Wanted: one half of the sleeve at the lower end of a toy robot's forearm. It covers the forearm's core and holds the hand, which turns by finger and stays where it is put.

Interfaces in mm from the elbow's centre, z toward the shoulder; this is the -y half, and its twin meets it at y 0:
- Core: a round spigot of 5.9 radius that ends at z -9.2. Above a slanted seam, through z -2.3 and rising 35° toward +x, the core shows its own colour, with a skin of up to 7.85 radius.
- Hand: a soft peg, 5 across and 1.8 long, with a head 7.6 across above it. The hand's shoulder bears on the sleeve's end at z -11.1.
- The hand must turn without end and not pull out.
- A raised field for paint faces outward, at +x.
- Diameter up to 18.
- The toy falls off desks.
- 200,000 a year.

Splitting the sleeve lets its floor close round the peg, so the head never has to be forced through a hole. ABS suits the glued seams, and the half shell is injection moulded along y with no slides.

The floor is 1.8 thick, to match the peg's neck. Its hole is 4.8 across, so it grips the 5 mm peg by 0.2: enough friction to hold the hand, while the 7.6 head can't follow. The hole's edges are broken by 0.3 to spare the soft peg.

The bore leaves about 0.1 a side on the core's spigot for glue. Outside, the barrel swells to 8 radius and narrows to 7.1 at the wrist, which leaves a wall of about 1.9 at the belly and 1.4 just above the floor. At the slanted seam it stands 0.15 above the core's skin, as a deliberate step. The painted field stands 0.3 proud, so its edge guides the spray mask.

CAD program (FreeCAD, mm):

```python
"""Cuff cover."""

import math
import FreeCAD as App
import Part
from FreeCAD import Vector

mould_draft = 1
play = 0.1  # a side, between hard pieces that locate each other
lead_in = 0.3
relief = 0.3
forearm_top, forearm_belly, wrist_z = 5.5, -2.3, -11.1  # from the elbow ball's centre
forearm_top_r, forearm_r, wrist_r = 5.4, 8, 7.1
seam_z = -2.3
seam_angle = 35
pad_w, pad_top, pad_bottom = 6.6, 0.6, -9.3
cup_tube_r = 6
cuff_floor_t = 1.8
wrist_peg_d = 5
wrist_grip = 0.2


def sin(angle):
    return math.sin(math.radians(angle))


def cos(angle):
    return math.cos(math.radians(angle))


def tan(angle):
    return math.tan(math.radians(angle))


cuff_floor = wrist_z + cuff_floor_t


def at(radius, height):
    """A profile point on the -Y side, so that the seam edges stay out of the +Y half."""
    return Vector(0, -radius, height)


def revolved(wire):
    return Part.Face(wire).revolve(Vector(0, 0, 0), Vector(0, 0, 1), 360)


def turned(*points):
    """A body of revolution about Z through (radius, height) points."""
    corners = [at(*point) for point in points]
    return revolved(Part.makePolygon(corners + corners[:1]))


def tangent_centre(start, end, tangent):
    """The centre of the arc that leaves start along the tangent and reaches end."""
    chord = end - start
    along = Vector(tangent).normalize()
    normal = (chord - along * chord.dot(along)).normalize()
    return start + normal * (chord.dot(chord) / (2 * chord.dot(normal)))


def arc(centre, start, end):
    """The shorter arc about centre."""
    middle = ((start - centre) + (end - centre)).normalize()
    return Part.Arc(start, centre + middle * (start - centre).Length, end).toShape()


def forearm_skin(grow):
    """The barrel about Z, from the centre of the elbow ball."""
    belly = at(forearm_r + grow, forearm_belly)
    top, bottom = at(forearm_top_r + grow, forearm_top), at(wrist_r + grow, wrist_z + 0.1)
    axis_top, axis_bottom = at(0, forearm_top + 0.1), at(0, wrist_z - 0.04)
    upper = tangent_centre(belly, top, at(-tan(mould_draft), 1))
    lower = tangent_centre(belly, bottom, at(-tan(mould_draft), -1))

    # rounded corner at the wrist
    round_r = 0.7
    lower_r = (belly - lower).Length
    out = (bottom - axis_bottom).normalize()
    up = Vector(0, out.z, -out.y)
    offset = axis_bottom + up * round_r - lower
    reach = -offset.dot(out) + math.sqrt(offset.dot(out) ** 2 - offset.dot(offset) + (lower_r - round_r) ** 2)
    centre = axis_bottom + up * round_r + out * reach
    round_start = centre - up * round_r
    round_end = lower + (centre - lower).normalize() * lower_r

    return revolved(Part.Wire([
        arc(upper, belly, top),
        Part.LineSegment(top, axis_top).toShape(),
        Part.LineSegment(axis_top, axis_bottom).toShape(),
        Part.LineSegment(axis_bottom, round_start).toShape(),
        arc(centre, round_start, round_end),
        arc(lower, round_end, belly),
    ]))


def seam_plane(draft):
    """The slanted seam of the +Y half; it rises toward the outside by the draft."""
    normal = Vector(-sin(seam_angle), -tan(draft), cos(seam_angle))
    return App.Placement(Vector(0, 0, seam_z), App.Rotation(Vector(0, 0, 1), normal))


def make_cuff():
    """The +Y half; its floor closes round the neck of the wrist peg."""
    r, hole = cup_tube_r + play, (wrist_peg_d - wrist_grip) / 2
    above_seam = Part.makeBox(60, 60, 30, Vector(-30, -30, 0))
    cuff = forearm_skin(0).cut(above_seam.transformed(seam_plane(-mould_draft).toMatrix()))

    # raised panel on the outer side
    panel_t = 3
    panel = Part.makeBox(panel_t, pad_w, pad_top - pad_bottom, Vector(6.2, -pad_w / 2, pad_bottom))
    panel = panel.makeFillet(1.2, [e for e in panel.Edges if abs(e.Length - panel_t) < 1e-6])
    cuff = cuff.fuse(panel.common(forearm_skin(relief)))

    cuff = cuff.cut(turned((0, wrist_z - 1), (hole + lead_in, wrist_z - 1), (hole + lead_in, wrist_z), (hole, wrist_z + lead_in), (hole, cuff_floor - lead_in),
                           (hole + lead_in, cuff_floor - 0.02), (r - 0.1, cuff_floor + 0.04), (r + 0.02, 4), (0, 4)))
    return cuff.common(Part.makeBox(40, 20, 40, Vector(-20, 0, -20))).removeSplitter()


def make_cuff_cover():
    return make_cuff().mirror(Vector(0, 0, 0), Vector(0, 1, 0))


result = make_cuff_cover()
Part.show(result)
```
